A thin mast holds a drone's compass and satellite receiver clear of the power leads. Design its foot, which stands on the hub's top plate. Datum: mast axis, upper face of the plate.

- The plate is 1.6 mm thick, with two 2.7 mm holes 7 mm either side of the axis along x. M2.5 x 5 screws come from below.
- The mast is a 4 mm rod whose lower end is 30 mm up. A flat on its +y side, 5 mm long and centred 38.5 mm up, sets the compass heading.
- About 40 g sits 130 mm up. A 3 g jolt pushes it sideways with 1.2 N.
- Room: up to 14 mm high, a radius of 11 mm; above that 7 mm, because the autopilot stands alongside.
- The rod must come out for transport and go back to the same heading.
- Nothing magnetic.
- 300 pieces a year.

The part is round apart from three small holes, so it is turned from 6061-T6 bar, which is not magnetic and takes threads.

A flange 20 mm across and 4 mm thick gives the mast its stand. Both screws reach 3.4 mm into its tapped holes. Above it an 8 mm stem passes the autopilot with 3 mm to spare in its room.

The stem rises to 43 mm and so supports the rod to one third of the load's height. Above it the rod bends under 1.2 N x 87 mm = 104 N·mm, or 17 MPa in 4 mm bar. Held only at the plate, the rod would flex about three times as much.

A 4.1 mm bore, 13 mm deep, takes the rod. An M2.5 set screw enters from +y at 38.5 mm and presses on the flat, so the rod locks and finds its heading again. The screw is of A2 stainless steel, because the usual alloy steel is magnetic; the two screws from below must be of A2 too. The hole is drilled in the same jig as the flange's screw holes, which ties the heading to the plate, except for half a turn: the two equal holes also take the foot back to front, and the compass would then read 180° wrong. So the foot is screwed down with its set screw toward +y, away from the autopilot, and the heading is checked before the first flight.

The part in CadQuery (millimetres):

```python
"""Mast foot."""

import cadquery as cq

SCREW_D = 2.5
MAST_BORE = 4.1
MAST_ROD_Z = 30
FOOT_D, FOOT_T, STEM_D, FOOT_H, FOOT_SCREW_X = 20, 4, 8, 43, 7
GRUB_D = 2.5
GRUB_IN = 4.5

bore = MAST_BORE / 2
profile = [(0, 0), (FOOT_D / 2, 0), (FOOT_D / 2, FOOT_T), (STEM_D / 2, FOOT_T), (STEM_D / 2, FOOT_H - 0.5), (STEM_D / 2 - 0.5, FOOT_H), (bore, FOOT_H), (bore, MAST_ROD_Z), (0, MAST_ROD_Z - 1.2)]
grub = cq.Workplane("XZ", origin=(0, 0, FOOT_H - GRUB_IN)).circle(GRUB_D / 2).extrude(-STEM_D)
foot = (
    cq.Workplane("XZ")
    .polyline(profile)
    .close()
    .revolve(360, (0, 0, 0), (0, 1, 0))
    .faces("<Z")
    .workplane(origin=(0, 0, 0))
    .pushPoints([(FOOT_SCREW_X, 0), (-FOOT_SCREW_X, 0)])
    .hole(SCREW_D)
    .cut(grub)
)

result = foot
```
